The stator of a small outer-rotor motor is stacked from this sheet. The stack must be 10 mm high.

Outside it turn 42 magnets, each 5 mm wide, with their inner faces at radius 40.9 mm; the air gap should be 0.4 mm. The field in the gap is about 0.9 T and alternates at 1.2 kHz. Inside, the stack is bonded on an aluminium seat 66.56 mm across. The seat has a round groove 5 mm across, centred at radius 35.3 mm, which must set the stack's angle.

There are 36 coils, one on each tooth, of 12 turns of 0.65 mm wire in two layers, 1.4 mm thick. A 0.2 mm coat insulates the steel. The wire is laid in from outside. Peak torque is 2.55 N m, and the winding may reach 100 °C. We build 2,000 motors a year.

At 1.2 kHz eddy currents heat the steel, and their loss grows with the square of the thickness. Sheet of 0.2 mm loses a third of what 0.35 mm would. Fifty sheets make up the 10 mm. That is 100,000 a year, which pays for a progressive die.

The outside is 81 mm, for the 0.4 mm gap. The teeth are 2.2 mm wide. A magnet's full flux would bring them to 0.9 × 5 / 2.2 = 2.0 T, close to saturation, but there is little room for more: at its root the slot is 3.8 mm wide, and two coil sides with their coats take 3.2 mm.

The tooth heads spread to leave mouths of 1.8 mm, through which the wire passes. Behind the slots the ring is 1.3 mm wide and carries half a tooth's flux each way. A round key, 4.8 mm across, stands 0.4 mm into the bore and fits the seat's groove.

The part in CadQuery (millimetres):

```python
"""Lamination."""

from math import cos, radians, sin, tan
import cadquery as cq

SLOTS = 36
STATOR_D, STATOR_ID, SLOT_ROOT_D, SHOE_R, SHOE_TIP_R, TOOTH_W, SLOT_MOUTH = 81, 66.6, 69.2, 39.5, 40, 2.2, 1.8
SHEET_T = 0.2
KEY_D, KEY_DEPTH, KEY_PLAY, KEY_ANGLE = 5, 0.5, 0.2, 80  # round key of the laminations in the seat


def polar(r, angle):
    return r * cos(radians(angle)), r * sin(radians(angle))


KEY_SPOT = polar((STATOR_ID + KEY_D) / 2 - KEY_DEPTH, KEY_ANGLE)


def slot_corners():
    """Half of a winding slot beside the tooth on +x, from its root to its mouth: (x, y)."""
    half_step = radians(180 / SLOTS)
    mouth = lambda x: (x, x * tan(half_step) - SLOT_MOUTH / 2 / cos(half_step))
    return [((SLOT_ROOT_D**2 - TOOTH_W**2) ** 0.5 / 2, TOOTH_W / 2), (SHOE_R, TOOTH_W / 2), mouth(SHOE_TIP_R), mouth(STATOR_D / 2 + 1)]


def slot_outline():
    """The whole slot, about the +x axis."""
    c, s = polar(1, 180 / SLOTS)
    half = [(x * c + y * s, y * c - x * s) for x, y in slot_corners()]
    return half + [(x, -y) for x, y in reversed(half)]


key = cq.Workplane("XY").center(*KEY_SPOT).circle((KEY_D - KEY_PLAY) / 2).extrude(SHEET_T)
bore = cq.Workplane("XY").circle(STATOR_ID / 2).extrude(SHEET_T).cut(key)

slot = cq.Workplane("XY").polyline(slot_outline()).close().extrude(SHEET_T).val()
slots = (
    cq.Workplane("XY")
    .polarArray(0, 180 / SLOTS, 360, SLOTS)
    .eachpoint(lambda loc: slot.moved(loc))
)

lamination = cq.Workplane("XY").circle(STATOR_D / 2).extrude(SHEET_T).cut(slots).cut(bore)

result = lamination
```
